- Main casting or frame of a swivel bench vise: carries the fixed jaw and guides the sliding one.
- Datum: swivel axis, bench top; x rearward, z up, mm.
- Jaw plate 100 x 18 x 8.5: grip face x = -88, top z = 191, two M5 x 16 screws 60 apart at mid-height.
- Slide: 57.8 wide over guide strips at z 111.5 to 120.8, 56 below; sole z = 62. Closed, its top way runs from x = -61 to 139. It travels 130 forward.
- Nut on z = 62, x -28 to 37: peg Ø21.8 x 15 at x = -6; M10 x 35 from below at x = 26, tip z = 76.
- Below, z = 29: base seat, radius 70.5 to 81.5, and plate tapped M12 at (-8, ±59.5), (59.5, 0); M12 x 40 bolts.
- Loads: 10 kN on the jaw; 12 kN forward on the nut at z = 87; 950 N·m tipping from the slide.
- Beside the slide, upright bars hang against x = -88.
- 3,000 a year.

Ways, jaw and foot must stay true to each other under 950 N·m, so I make them one grey iron casting, poured on its side round a core. The tunnel is 58 mm wide and 59 high, giving the slide 0.2 mm each way. It is broached first, and all milling is located from it. The core relieves the side walls by 1.5 mm below the guide strips, so less is cut.

A shelf carries the slide forward to x = -133. The roof runs back to x = 21, but at full opening the slide's top way ends at x = 9. The tipping is then taken over 142 mm, about 6.7 kN at each end. The nut's peg stands in a Ø22 hole through 30 mm of solid floor.

Side walls are 12 mm thick, with ribs along the front. The front stays behind x = -84 beside the shelf, so bars hang free. Bolt seats are spot-faced at z = 50, which gives the M12 x 40 bolts 19 mm of thread in the plate.

The model, in build123d:

```python
"""Body."""

from math import radians, tan
from build123d import *

DRAFT, STOCK, EDGE_R, ROOT_R = 1, 2.5, 2, 3
JAW_X = -88
JAW_TOP = 191
JAW_WIDTH = 100
PLATE_THICK, PLATE_HIGH = 8.5, 18
LEDGE_Z = JAW_TOP - PLATE_HIGH
BLOCK_FRONT, BLOCK_BACK, BLOCK_BOTTOM, BLOCK_TOP, BLOCK_SLOPE = 2.5, 28, 158, 190, 14
SCREW_D = 5
SCREW_SPAN = 60
SCREW_UP = PLATE_HIGH / 2
SCREW_CORE, SCREW_DRILLED, SCREW_TAPPED = 4.2, 13.5, 11  # holes in the jaws
WAY_WIDTH, WAY_BOTTOM, WAY_TOP, WAY_FRONT = 58, 62, 121, -64
SLIDE_END = 150
STRIP_BOTTOM = 111.5
BROACH_STOCK, WAY_RELIEF = 2, 1.5  # the tunnel is cast clear of the broach wherever nothing bears
CHANNEL_WIDTH = 40
AXIS_Z = 87
SEAT_Z = 29
SOLE, FLOOR_CAST = SEAT_Z - STOCK, WAY_BOTTOM + 3
FOOT_R, FOOT_LEAN = 79, 5
FOOT_BOTTOM, FOOT_MIDDLE, FOOT_RIM, FOOT_TOP = 31.5, 40, 42, 48
WALL_Y, RIB_Y, REAR_X = 42.5, 48.5, 21.5
SHELF_FRONT, SHELF_Y, FLOOR_END, REAR_PAD_Y = -133, 28.5, 37.5, 17
SIDE_BOLT_X, BOLT_OUT, BOLT_Z = -8, 59.5, 50
BOLTS = [(SIDE_BOLT_X, -BOLT_OUT), (SIDE_BOLT_X, BOLT_OUT), (BOLT_OUT, 0)]
BOLT_CLEAR = 13.5
BOLT_SEAT_D = 22  # a spot face levels the pad's draft under each head
NUT_X = -28
NUT_LONG = 44
HEEL_HIGH = 14
PEG_D = 22
CAP_D = 10
CAP_LONG = 35
CAP_CLEAR, CAP_SEAT_D, CAP_Z = 11, 18, WAY_BOTTOM + HEEL_HIGH - CAP_LONG  # its hole in the floor
PEG_AT = NUT_LONG / 2
CAP_AT = NUT_LONG + CAP_D
BASE_R = 95.5
BODY_SIDE = [(-57, 32, 0), (-95.5, 44, 30), (-57.5, 125, 20), (-57.5, 145, 14), (-78, 165, 0),  # front and throat
             (-78, 187, 0), (-21, 169, 100), (17, 126, 0), (17, 36, 0)]  # back
BODY_SECTION = [(0, 0, 0), (WALL_Y, 0, 0), (WALL_Y, 139, 8), (35, 149, 8), (38.5, 164, 40), (48, 189, 0), (0, 189, 0)]
NECK_HOLLOW = [(-42, 110, 0), (-42, 153, 8), (-5, 132, 8), (-5, 110, 0)]
ROOF_SIDE = [(-8, 0, 0), (-8, 143, 0), (12.5, 143, 4), (15.5, 146.5, 4), (25, 146.5, 0), (25, 0, 0)]
RIB_SIDE = [(-110, 25, 5), (-110, 142.5, 5), (-43, 142.5, 5), (-43, 126, 25), (-77.5, 52, 19), (-33, 25, 4)]
SHELF_SIDE = [(SHELF_FRONT, FLOOR_CAST, 0), (-131, 34, 18), (-84, 34, 5),  # shelf
              (-84, SOLE, 0), (-69, SOLE, 0), (-58, 36, 0), (-75, 55, 0), (-75, FLOOR_CAST, 0)]  # toe
SHELF_PLAN = [(-140, 0, 0), (-140, SHELF_Y, 0), (-83, SHELF_Y, 5),  # shelf
              (-82, 36, 3), (-67, 46.5, 3), (-55, 46.5, 0), (-55, 0, 0)]  # toe
FOOT_SIDE = [(SIDE_BOLT_X + x, z, radius) for x, z, radius in [
    (-100, FOOT_BOTTOM, 0), (-11, FOOT_BOTTOM, 5), (-5, 26, 0), (5, 26, 0), (11, FOOT_BOTTOM, 5),
    (100, FOOT_BOTTOM, 0), (100, WAY_BOTTOM, 0), (-100, WAY_BOTTOM, 0)]]
PAD_PLAN = [(SIDE_BOLT_X + x, y, radius) for x, y, radius in [(-20, 30, 0), (20, 30, 0), (14, 80, 15), (-14, 80, 15)]]
PAD_ROOT_SIDE = [(FLOOR_END + x, BOLT_Z + z, radius) for x, z, radius in [
    (-1, 0, 0), (9, 0, 0), (0, 1.5, ROOT_R), (-1, 9, 0)]]
UPWARD = (Align.CENTER, Align.CENTER, Align.MIN)
DOWNWARD = (Align.CENTER, Align.CENTER, Align.MAX)


def slope(degrees):
    return tan(radians(degrees))


def outline(plane, corners):
    """A sketch through corners (u, v, radius)."""
    with BuildSketch(plane) as sketch:
        with BuildLine():
            FilletPolyline([c[:2] for c in corners], radius=[c[2] for c in corners], close=True)
        make_face()
    return sketch.sketch


def drafted(corners, half_width):
    """A side outline drawn out from the parting plane y = 0, with draft."""
    with BuildPart() as half:
        extrude(outline(Plane.XZ, corners), half_width, dir=(0, 1, 0))
        draft(half.faces().filter_by(Plane.ZX, reverse=True), Plane.ZX, DRAFT)
    return half.part


def box_side(x0, x1, z0, z1, radius=0):
    return [(x0, z0, radius), (x1, z0, radius), (x1, z1, radius), (x0, z1, radius)]


def near(builder, *points):
    """The edge nearest to each point; a fillet runs on along its tangent neighbours."""
    return [builder.edges().sort_by_distance(point)[0] for point in points]


def jaw_block(side):
    """Half of the wide block that carries a plate, as cast; side is 1 on the body, -1 on the sliding jaw."""
    top, drop = BLOCK_TOP + STOCK, (BLOCK_BACK - PLATE_THICK) * slope(BLOCK_SLOPE)
    corners = [(BLOCK_FRONT, BLOCK_BOTTOM, ROOT_R), (BLOCK_BACK, BLOCK_BOTTOM, ROOT_R), (BLOCK_BACK, top - drop, 0),
               (PLATE_THICK, top, 0), (BLOCK_FRONT, top, 0)]
    return drafted([(JAW_X + side * back, z, radius) for back, z, radius in corners], JAW_WIDTH / 2 + STOCK)


def jaw_cuts(side):
    """What is machined off a jaw block: seat, sloping top, both ends and two tapped holes."""
    seat, back, above = JAW_X + side * PLATE_THICK, JAW_X + side * (PLATE_THICK + BLOCK_BACK), JAW_TOP + 5
    corners = [(JAW_X, LEDGE_Z, 0), (seat, LEDGE_Z, 0), (seat, BLOCK_TOP, 0),
               (back, BLOCK_TOP - BLOCK_BACK * slope(BLOCK_SLOPE), 0), (back, above, 0), (JAW_X, above, 0)]
    with BuildPart() as cuts:
        extrude(outline(Plane.XZ, corners), JAW_WIDTH / 2, both=True)
        with Locations((seat, 0, LEDGE_Z)), GridLocations(0, JAW_WIDTH + 2 * STOCK, 1, 2):
            Box(2 * BLOCK_BACK, 2 * STOCK, 2 * BLOCK_BACK)
        with Locations(Plane.YZ.offset(seat)), Locations((0, LEDGE_Z + SCREW_UP)), GridLocations(SCREW_SPAN, 0, 2, 1):
            for d, deep in ((SCREW_D, SCREW_TAPPED), (SCREW_CORE, SCREW_DRILLED)):
                Cylinder(d / 2, deep, align=UPWARD if side > 0 else DOWNWARD)
    return cuts.part


def body_housing():
    """Half of the walls, ribs, neck and arched roof."""
    with BuildPart() as side:
        revolve(outline(Plane.XZ, ROOF_SIDE), -Axis.X, 90)
        split(bisect_by=Plane.YZ.offset(REAR_X).rotated((0, 0, DRAFT)), keep=Keep.BOTTOM)
        split(bisect_by=Plane.XY.offset(FOOT_MIDDLE))
        add(drafted(BODY_SIDE, JAW_WIDTH / 2))
    with BuildPart() as housing:
        extrude(outline(Plane.YZ, BODY_SECTION), -SHELF_FRONT, both=True)
        add(drafted(RIB_SIDE, RIB_Y))
        fillet(near(housing, (WAY_FRONT, RIB_Y, AXIS_Z)), 2.5)  # crest of the rib
        fillet(near(housing, (WAY_FRONT, WALL_Y, AXIS_Z)), ROOT_R)  # root of the rib
        add(side, mode=Mode.INTERSECT)
        fillet(near(housing, (3, 20, 141)), 8)  # valley behind the neck
        fillet(near(housing, (-40, WALL_Y, LEDGE_Z)), EDGE_R)  # along the back
        fillet(near(housing, (-75, RIB_Y, AXIS_Z), (REAR_X, WALL_Y, AXIS_Z)), 1.5)  # front and rear
    return housing.part


def body_foot():
    """Half of the round foot, with its bolt pads above and below and the tail of the tunnel's floor."""
    out, lean = FOOT_R + 11, SEAT_Z * slope(FOOT_LEAN)
    pad_plane = Plane.XY.offset(FOOT_MIDDLE).rotated((-DRAFT, 0, 0))
    with BuildPart() as foot:
        revolve(outline(Plane.XZ, [(0, 0, 0), (out, 0, 0), (out, FOOT_RIM, 0), (0, FOOT_TOP, 0)]), Axis.Z, 180)
        add(drafted(FOOT_SIDE, BASE_R), mode=Mode.INTERSECT)
        # Side pad
        extrude(outline(pad_plane, PAD_PLAN), BOLT_Z + 2 - FOOT_MIDDLE, taper=10)
        fillet(near(foot, (SIDE_BOLT_X + 15, BOLT_OUT, WAY_BOTTOM)), ROOT_R)
        fillet(near(foot, (SIDE_BOLT_X + 15, BOLT_OUT, FOOT_RIM)), ROOT_R)
        # Tail of the floor
        add(drafted(box_side(0, FLOOR_END, FOOT_MIDDLE, FLOOR_CAST), SHELF_Y))
        fillet(near(foot, (0, SHELF_Y, BOLT_Z + 5), (FLOOR_END, SHELF_Y, BOLT_Z + 5)), EDGE_R)
        fillet(near(foot, (REAR_X, SHELF_Y, FOOT_TOP)), EDGE_R)
        # Rear pad and rim
        add(drafted(box_side(REAR_X, out, SOLE, BOLT_Z + 1), REAR_PAD_Y))
        Cone(FOOT_R + lean, FOOT_R - 2 * lean, 3 * SEAT_Z, align=UPWARD, mode=Mode.INTERSECT)
        fillet(near(foot, (BOLT_OUT, REAR_PAD_Y, FOOT_RIM)), 1.5)
        fillet(near(foot, (BOLT_OUT, REAR_PAD_Y, FOOT_BOTTOM), (REAR_X, REAR_PAD_Y / 2, FOOT_BOTTOM)), EDGE_R)
        fillet(near(foot, (BOLT_OUT, BOLT_OUT, FOOT_RIM)), 2.5)
        add(drafted(PAD_ROOT_SIDE, REAR_PAD_Y))
    return foot.part


def body_casting():
    """The outside of the body as it is cast."""
    with BuildPart() as shelf:
        add(drafted(SHELF_SIDE, RIB_Y))
        extrude(outline(Plane.XY, SHELF_PLAN), AXIS_Z, dir=(0, 0, 1), mode=Mode.INTERSECT)
        fillet(near(shelf, (SHELF_FRONT, SHELF_Y, SEAT_Z)), 1.5)
    with BuildPart() as casting:
        add(body_housing())
        add(body_foot())
        fillet(near(casting, (-40, WALL_Y, FOOT_RIM)), EDGE_R)
        add(shelf)
        add(jaw_block(1))
        fillet(near(casting, (JAW_X + BLOCK_BACK, WALL_Y, LEDGE_Z)), EDGE_R)
        mirror(about=Plane.XZ)
    return casting.part


def body_core():
    # The tunnel has stock only round the neck's hollow, on the guide strips, the rails and the nut's seat
    front, floor, half, inner = SHELF_FRONT - 10, WAY_BOTTOM + BROACH_STOCK, WAY_WIDTH / 2, CHANNEL_WIDTH / 2 - 1
    with BuildPart() as core:
        for side, half_width in [
                (box_side(front, FOOT_R, floor + STOCK, WAY_TOP - BROACH_STOCK), half - BROACH_STOCK),  # strips
                (box_side(front, FOOT_R, floor, STRIP_BOTTOM - 1), half + WAY_RELIEF),  # walls
                (box_side(front, NUT_X - 5, WAY_BOTTOM - WAY_RELIEF, AXIS_Z, ROOT_R), inner),  # between the rails
                (NECK_HOLLOW, inner)]:
            block = drafted(side, half_width)
            add(block.fillet(EDGE_R, block.faces().sort_by(Axis.Y)[-1].edges()))
        mirror(about=Plane.XZ)
    return core.part


with BuildPart() as body:
    add(body_casting())
    add(body_core(), mode=Mode.SUBTRACT)
    split(bisect_by=Plane.XY.offset(SEAT_Z))
    with Locations((0, 0, WAY_BOTTOM)):
        Box(2 * SLIDE_END, WAY_WIDTH, WAY_TOP - WAY_BOTTOM, align=UPWARD, mode=Mode.SUBTRACT)
    add(jaw_cuts(1), mode=Mode.SUBTRACT)
    with Locations((0, 0, BOLT_Z)), Locations(BOLTS):
        Cylinder(BOLT_SEAT_D / 2, STOCK, align=UPWARD, mode=Mode.SUBTRACT)
        Cylinder(BOLT_CLEAR / 2, BOLT_Z, align=DOWNWARD, mode=Mode.SUBTRACT)
    for at, d, top in ((PEG_AT, PEG_D, AXIS_Z), (CAP_AT, CAP_CLEAR, AXIS_Z), (CAP_AT, CAP_SEAT_D, CAP_Z)):
        with Locations((NUT_X + at, 0)):
            Cylinder(d / 2, top, align=UPWARD, mode=Mode.SUBTRACT)

result = body.part
```
